- Upright at a front corner of a robot's cabinet; one on each side, 400 a year.
- Datum: centre of its foot; x outward, y rearward, z up.
- Stands between a floor and a roof plate 727 mm apart, each with a 6.6 mm hole on the axis.
- A 1 mm liner wraps it, touching at x = −10 and y = −10, with a 1 mm inner bend. Liner holes face it at y = 0, z = 93.5, 303.5, 423.5 and 633.5.
- Three door hinges lie in front of the liner, with M4 threads at x = 4, z = 81.5, 109.5, 386, 414, 618 and 646.
- Panel hooks, 8 × 8 mm and 10 mm long, enter from behind at x = 0, z = 43.5, 263.5, 463.5 and 683.5; their shoulders are at y = 10.5. The plastic panels grow with warmth.
- Outward, keep within x = 12: the open door's edge swings in to x = 12.2, and the threshold and lintel beside the post's ends start at x = 12.5.
- Loads: 500 N leaned on the roof; 50 N at a hinge.

Liner and hook shoulders leave 20.5 mm from front to back, so a 20 × 20 mm aluminium bar fits. It is sawn to 727 mm, with an M6 thread 16 mm deep in each end. Edges rounded to 1.5 mm clear the liner's bend.

The hinge screws come from behind through 4.5 mm holes and pull hinge, liner and post together. The liner's own screws go into M4 threads.

Four slots, 8.5 mm wide and 24 mm long, take the hooks. Their length lets the panels grow, and makes the hooks' height uncritical. Beside a slot two 5.75 mm walls remain. If this post took all 500 N, they would see 500 / (2 × 5.75 × 20) = 2 MPa.

Every cross hole and slot runs right through. Turned half round, the same post serves on the other side, so one drilling jig does for both.

The model, in FreeCAD:

```python
"""Front post."""

import FreeCAD as App
import Part
from FreeCAD import Vector

CLEAR = {3: 3.4, 4: 4.5, 5: 5.5, 6: 6.6, 8: 9}
SHEET = 1
FLOOR_Z = 226
FLOOR_T = 4
ROOF_Z = 957
FLOOR_TOP = FLOOR_Z + FLOOR_T
POST = 20
POST_R = 1.5
POST_H = ROOF_Z - FLOOR_TOP
MID = FLOOR_TOP + POST_H / 2
CAVITY_X = 184
JAMB_Y = -208
POST_AT = (CAVITY_X + SHEET + POST / 2, JAMB_Y + SHEET + POST / 2)
LINER_SCREW_Z = (MID - 270, MID - 60, MID + 60, MID + 270)
HOOK_Z = (MID - 320, MID - 100, MID + 100, MID + 320)
HOOK_SLOT = (8.5, 24)
SKIN_H = 346
STRIP_T = 6
RIB_T = 8
DOOR_Z, DOOR_TOP = MID - STRIP_T / 2 - SKIN_H, MID + STRIP_T / 2 + SKIN_H
KNUCKLE_H = 48
HINGE_PLAY = 0.5
BLOCK_H = 47.5
HINGE_Z = (DOOR_Z + RIB_T + BLOCK_H + HINGE_PLAY + 1, MID + STRIP_T / 2 + RIB_T + HINGE_PLAY + 1, DOOR_TOP - RIB_T - BLOCK_H - KNUCKLE_H - 1)
HINGE_SCREW_X = 199
HINGE_SCREW_Z = (10, 38)
POST_THREAD = 16


def hook_slots():
    """They are long, so that the hooks' heights don't matter and the panels may grow when warm."""
    width, length = HOOK_SLOT
    r = width / 2
    slots = []
    for z in HOOK_Z:
        low = z - FLOOR_TOP - length / 2 + r
        high = z - FLOOR_TOP + length / 2 - r
        a, b = Vector(r, -POST, low), Vector(r, -POST, high)
        c, d = Vector(-r, -POST, high), Vector(-r, -POST, low)
        outline = Part.Wire([
            Part.LineSegment(a, b).toShape(),
            Part.Arc(b, Vector(0, -POST, high + r), c).toShape(),
            Part.LineSegment(c, d).toShape(),
            Part.Arc(d, Vector(0, -POST, low - r), a).toShape(),
        ])
        slots.append(Part.Face(outline).extrude(Vector(0, 2 * POST, 0)))
    return slots


def make_front_post():
    """Its holes run through, so that it serves on either side when turned half round; its round edges clear the liner's bend."""
    post = Part.makeBox(POST, POST, POST_H, Vector(-POST / 2, -POST / 2, 0))
    post = post.makeFillet(POST_R, [e for e in post.Edges if abs(e.Length - POST_H) < 1e-6])
    for z, direction in ((0, Vector(0, 0, 1)), (POST_H, Vector(0, 0, -1))):
        post = post.cut(Part.makeCylinder(6 / 2, POST_THREAD, Vector(0, 0, z), direction))
        post = post.cut(Part.makeCylinder(5 / 2, POST_THREAD + 3, Vector(0, 0, z), direction))
    hinge_holes = [
        Part.makeCylinder(CLEAR[4] / 2, 2 * POST, Vector(HINGE_SCREW_X - POST_AT[0], -POST, z + dz - FLOOR_TOP), Vector(0, 1, 0))
        for z in HINGE_Z for dz in HINGE_SCREW_Z
    ]
    liner_holes = [
        Part.makeCylinder(4 / 2, 2 * POST, Vector(-POST, 0, z - FLOOR_TOP), Vector(1, 0, 0))
        for z in LINER_SCREW_Z
    ]
    for tool in hinge_holes + hook_slots() + liner_holes:
        post = post.cut(tool)
    return post.removeSplitter()


result = make_front_post()
Part.show(result)
```
